- Filter wall on the long side of a lift-out basket; removed by hand for rinsing.
- Datum: middle of the panel's foot, on its outer face. The panel leans outward 3°.
- Foot groove: 9.85 mm wide; outer lip 3.5 mm high, inner lip 5 mm.
- Upper frame: underside 170 mm up along the panel. A ledge 32 mm wide hangs 1.45 mm from its middle, 0.2 mm outside the panel's outer face. Behind the panel a lip hangs 9 mm down, 9.3 mm inside the outer face, and covers the gap above a panel that ends lower.
- Corner pillars: 188 mm apart. Their flanges stand 9.2 mm inside the outer face and back the last 6.7 mm of each side.
- The panel goes in foot first and swings shut through 6°.
- Cloth: 30 micron polyester, 0.5 mm thick, as much area as fits.
- Water flows outward. Clogged cloth may see 0.05 bar, about 150 N in all.
- Pool water, hose rinsing.
- 80,000 a year.

Limp cloth needs a frame that holds its folds, so polypropylene with 30% glass is moulded straight over the pleated cloth. No glue or clamp strip is needed.

- The frame is 187.4 x 164 x 9 mm, which fits the groove and leaves 0.3 mm at each pillar.
- Pleats at about 6 mm pitch and 5.4 mm deep double the cloth's area. One level and three upright bars, 2.4 mm wide, hold them apart.
- Both halves of the mould must reach the cloth. Inside it, the window walls taper 0.6° for a pull toward the inner face; outside it, they taper 0.6° the other way. With one taper throughout, they catch the outer half by up to 0.07 mm.
- Two bows on top, centred 55 mm either side of the middle, are 64 mm long and 1.6 mm thick. Each carries a 16 mm barb that catches a ledge by about 0.7 mm. A thumb tab presses each one down; 1.8 mm of space lies below.
- The upper frame's one ledge, in the middle, meets neither barb. Its designer is asked for two instead, each 32 mm wide and 1.45 mm deep like that one, centred 55 mm either side of the middle. Without them nothing holds the panel's top.
- Half the clogged load, 77 N, reaches the barbs, 38.5 N each. A bow is 9 mm deep that way: 38.5 x 64/8 over 21.6 mm³ gives 14 MPa.
- A single 50 mm bow in the middle, in plain polypropylene, leaves the top corners to the frame's stiffness, and that is too little. Beyond each foot of such a bow, 66 mm of top rim carries 77/187.4 = 0.41 N/mm. At 2.6 x 9 mm (158 mm⁴) and 1300 MPa it bends 0.41 x 66⁴/(8 x 1300 x 158), about 5 mm, even if the rim stays straight between the feet. Dirt then escapes between the rim and the upper frame's lip.
- The two barbs stand 110 mm apart, and glass raises the 1300 MPa to 5000. Between them the rim bends 5 x 0.41 x 110⁴/(384 x 5000 x 158), 1 mm, of which the loaded ends beyond the barbs take back 0.6 mm. With 0.1 mm in the bows, and the 0.2 mm that the barbs move before they meet their ledges, the 0.3 mm gap at the lip opens to about 1 mm. Fine dirt can still pass there.
- Halfway up, the sides and upright bars bend too, even with the top held. Together they have 754 mm⁴ and carry 154/164 = 0.94 N/mm. In plain polypropylene, 5 x 0.94 x 164⁴/(384 x 1300 x 754) gives about 9 mm, the frame's whole thickness, and the sides can then come out from between the pillars. The glass cuts this to under 2.5 mm. Creep adds to it, so the panel needs a test with clogged cloth.
- Glass also makes the bows less yielding, which sets their length. The barb stiffens the middle 16 mm, so 24 mm bends on each side of it. Pressed down 0.7 mm, a bow is strained 3 x 1.6 x 0.7/24² = 0.6%, and 1.5% at the full 1.8 mm, which it bears. A 50 mm bow has only 17 mm each side, and reaches 3% when pressed right down, about where this material breaks.

The part in FreeCAD (millimetres):

```python
"""Wide panel."""

import math
import FreeCAD as App
import Part
from FreeCAD import Vector

DRAFT = 0.6  # degrees, the least on every face along a pull
BASKET_X = 105
PANEL_T = 9
WIDE_HALF = 93.7
PANEL_HIGH = 164
BOW_AT = 55  # the middle of each bow, either side of the panel's middle
BOW_SPAN = 64
BOW_GAP = 1.8
BOW_T = 1.6
BARB_W = 16
BARB_TOP = 169.5
PANEL_RIM, PANEL_BAR, PANEL_BARS = 2.6, 2.4, (-48, 0, 48)  # the bars of a wide panel
PLEAT, PLEAT_DEEP, CLOTH = 6, 5.4, 0.5
Z = Vector(0, 0, 1)


def lean(height, angle=DRAFT):
    return height * math.tan(math.radians(angle))


def oblong(width, height, centre=(0, 0)):
    return centre[0] - width / 2, centre[0] + width / 2, centre[1] - height / 2, centre[1] + height / 2


def prism(u0, u1, v0, v1, start, end):
    """A rectangle drawn at z = start, which narrows by the draft toward end."""
    slope = lean(abs(end - start))
    low, high = (0, slope) if end > start else (slope, 0)
    wedge = Part.makeWedge(u0 + low, min(start, end), -v1 + low, -v1 + high, u0 + high,
                           u1 - low, max(start, end), -v0 - low, -v0 - high, u1 - high)
    return wedge.rotated(Vector(0, 0, 0), Vector(1, 0, 0), 90)


def round_prism(u0, u1, v0, v1, r, start, end):
    """A rectangle with round corners drawn at z = start, which narrows by the draft toward end."""
    corners = [(u1 - r, v1 - r, 0), (u0 + r, v1 - r, 90), (u0 + r, v0 + r, 180), (u1 - r, v0 + r, 270)]
    sections = []
    for radius, z in ((r, start), (r - lean(abs(end - start)), end)):
        arcs = [Part.makeCircle(radius, Vector(x, y, z), Z, turn, turn + 90) for x, y, turn in corners]
        edges = []
        for arc, following in zip(arcs, arcs[1:] + arcs[:1]):
            edges += [arc, Part.makeLine(arc.Vertexes[-1].Point, following.Vertexes[0].Point)]
        sections.append(Part.Wire(edges))
    return Part.makeLoft(sections, True, True)


def panel_outline(inset=0):
    """Flat, with its outer face at z = 0 and its foot on the x axis."""
    return -WIDE_HALF + inset, WIDE_HALF - inset, inset, PANEL_HIGH - inset


def panel_box(inset, start, end):
    """The panel's outline, drawn in by inset, with straight walls."""
    u0, u1, v0, v1 = panel_outline(inset)
    return Part.makeBox(u1 - u0, v1 - v0, end - start, Vector(u0, v0, start))


def pleats(under=0, over=CLOTH):
    """Folded between the frame's bars, and flat where they hold it. It reaches from under to over, counted from the line of the folds."""
    middle = (PANEL_T - CLOTH) / 2
    half = WIDE_HALF - PANEL_RIM + PANEL_BAR / 2
    bays, fold = [-half, *PANEL_BARS, half], [(-BASKET_X, middle)]
    for a, b in zip(bays, bays[1:]):
        a, b = a + PANEL_BAR, b - PANEL_BAR
        count = round(2 * (b - a) / PLEAT)
        fold.append((a, middle))
        for k in range(count):
            fold.append((a + (k + 0.5) * (b - a) / count, middle + PLEAT_DEEP / 2 * (-1) ** k))
        fold.append((b, middle))
    fold.append((BASKET_X, middle))
    points = [Vector(x, -1, z + under) for x, z in fold] + [Vector(x, -1, z + over) for x, z in reversed(fold)]
    cloth = Part.Face(Part.makePolygon(points + points[:1])).extrude(Vector(0, PANEL_HIGH + 2, 0))
    return cloth.common(panel_box(1.4, 0, PANEL_T))


high, top = PANEL_HIGH, PANEL_HIGH + BOW_GAP + BOW_T
outside = pleats(-PANEL_T, CLOTH / 2)  # the room from the outer face to the cloth

frame = prism(*panel_outline(), 0, PANEL_T).cut(prism(*panel_outline(PANEL_RIM), PANEL_T + 1, -1))

bars = [(220, PANEL_BAR, (0, high / 2))] + [(PANEL_BAR, 200, (x, high / 2)) for x in PANEL_BARS]
inside = panel_box(1, -1, PANEL_T + 1)
frame = frame.fuse([prism(*oblong(w, h, centre), 0, PANEL_T).common(inside) for w, h, centre in bars]).removeSplitter()

# outside the cloth, the window walls taper for the mould's outer half
walls = [outside.cut(prism(*panel_outline(PANEL_RIM + 0.1), -1, PANEL_T + 1))]
for w, h, centre in bars:
    walls.append(outside.common(prism(*oblong(w + 0.2, h + 0.2, centre), PANEL_T, -1)))
frame = frame.fuse(walls).removeSplitter()

for x in (BOW_AT, -BOW_AT):
    bow = round_prism(x - BOW_SPAN / 2 - PANEL_BAR, x + BOW_SPAN / 2 + PANEL_BAR, high - 1, top, 1, 0, PANEL_T)
    bow = bow.cut(round_prism(x - BOW_SPAN / 2, x + BOW_SPAN / 2, high - 2, top - BOW_T, 0.7, PANEL_T + 1, -1))
    frame = frame.fuse(bow).removeSplitter()

    profile = [(top - 0.5, 0), (BARB_TOP, 0), (BARB_TOP - 0.05, 1.5), (top - 0.5, 7.5), (top - 0.5, 0)]
    barb = Part.Face(Part.makePolygon([Vector(x - BARB_W / 2, y, z) for y, z in profile])).extrude(Vector(BARB_W, 0, 0))
    barb = barb.common(prism(*oblong(BARB_W - 0.2, 400, (x, 0)), 0, PANEL_T))
    tongue = round_prism(x - BARB_W / 2, x + BARB_W / 2, top - BOW_T + 0.1, top, 0.6, 0, -7)
    frame = frame.fuse([barb, tongue]).removeSplitter()

result = frame.cut(pleats()).removeSplitter()
Part.show(result)
```
